The first gear of a servo's train sits on a knurled 1.5 mm motor shaft that ends 2.4 mm above the motor's front face; a boss fills the first 0.7 mm. It drives a titanium wheel 9.0 mm away, with 50 teeth of module 0.3, 20° pressure angle and −0.4 profile shift, whose 0.91 mm face lies from 1.1 to 2.0 mm above the motor and can float up or down by up to 0.15 mm. Motor and gear go in together, end first, through a 5.03 mm hole and into mesh with the wheel already in place. The shaft runs at 25,500 rpm and gives 9.9 mN m at stall.

Centre distance and wheel leave room for ten teeth: 2 × 9.0 / 0.3 − 50 = 10. So few teeth would be undercut, so the profile is shifted out by 0.4, which also matches the wheel. The outside is 3.8 mm and passes the 5.03 mm hole.

The tooth force is small, 9.9 / 1.5 = 6.6 N, so free-cutting brass is strong enough. It is turned and drilled from bar, then hobbed, and runs well against titanium.

The bore is 1.45 mm, and the shaft's knurl bites into it; 0.5 mm of metal remains below the tooth roots. At 1.5 mm long, the pinion covers the wheel's face throughout its float. The front ends of the teeth are chamfered to find the wheel's gaps as the motor slides in.

The model, in build123d:

```python
"""Motor pinion; z = 0 is its end toward the motor, 0.9 above the motor's front face, and its top is level with the shaft's end."""

import math
from collections import namedtuple
from build123d import *

Gear = namedtuple("Gear", "module teeth shift outside thinning")
PRESSURE_ANGLE = 20
FAST_THINNING = 0.03
MOTOR_PINION = Gear(0.3, 10, 0.4, 3.8, FAST_THINNING)


def root_d(gear):
    return gear.module * (gear.teeth - 2.5 + 2 * gear.shift)


STUB_LEAD = 0.15
BORE_LEAD = 0.1
MOTOR_PINION_L = 1.5
MOTOR_PINION_BORE = 1.45


def flank(gear, radius):
    """Half the angle, in radians, that a tooth spans at a radius."""
    involute = lambda a: math.tan(a) - a
    pressure, pitch_r = math.radians(PRESSURE_ANGLE), gear.module * gear.teeth / 2
    thick = gear.module * (math.pi / 2 + 2 * gear.shift * math.tan(pressure)) - gear.thinning
    return thick / 2 / pitch_r + involute(pressure) - involute(math.acos(min(pitch_r * math.cos(pressure) / radius, 1)))


def teeth(gear, outside=None, inside=None):
    """The outline of a gear with round roots, a tooth on +X; the involute starts at the foot."""
    pressure, pitch_r, pitch = math.radians(PRESSURE_ANGLE), gear.module * gear.teeth / 2, 2 * math.pi / gear.teeth
    tip, root = (outside or gear.outside) / 2, (inside or root_d(gear)) / 2
    roll = pitch_r * math.sin(pressure) - gear.module * (1 - gear.shift) / math.sin(pressure)
    foot = math.hypot(pitch_r * math.cos(pressure), max(roll, 0))
    polar = lambda r, a: Vector(r * math.cos(a), r * math.sin(a))
    side = lambda k, hand: [polar(r, k * pitch + hand * flank(gear, r)) for r in (foot, (2 * foot + tip) / 3, tip)]
    edges = []
    for k in range(gear.teeth):
        rising, falling = side(k, -1), side(k, 1)
        arcs = (rising, (rising[-1], polar(tip, k * pitch), falling[-1]), falling, (falling[0], polar(root, (k + 0.5) * pitch), side(k + 1, -1)[0]))
        edges += [Edge.make_three_point_arc(*arc) for arc in arcs]
    return Face(Wire(edges))


def turned(profile):
    """A solid turned about Z from points (diameter, z)."""
    with BuildPart(mode=Mode.PRIVATE) as blank:
        with BuildSketch(Plane.XZ):
            with BuildLine():
                Polyline([(d / 2, z) for d, z in profile], close=True)
            make_face()
        revolve(axis=Axis.Z)
    return blank.part


def bore_profile(d, length, lead=BORE_LEAD):
    """A through bore with both mouths chamfered, from the top down."""
    return [(d + 2 * lead, length), (d, length - lead), (d, lead), (d + 2 * lead, 0)]


with BuildPart() as pinion:
    extrude(teeth(MOTOR_PINION), amount=MOTOR_PINION_L, dir=(0, 0, 1))
    # The front ends of the teeth, away from the motor, are chamfered to slide into the titanium wheel
    over = MOTOR_PINION.outside + 2 * STUB_LEAD
    add(turned([(over, 0), (over, MOTOR_PINION_L - 2 * STUB_LEAD), (MOTOR_PINION.outside - 2 * STUB_LEAD, MOTOR_PINION_L),
                *bore_profile(MOTOR_PINION_BORE, MOTOR_PINION_L)]), mode=Mode.INTERSECT)

result = pinion.part
```
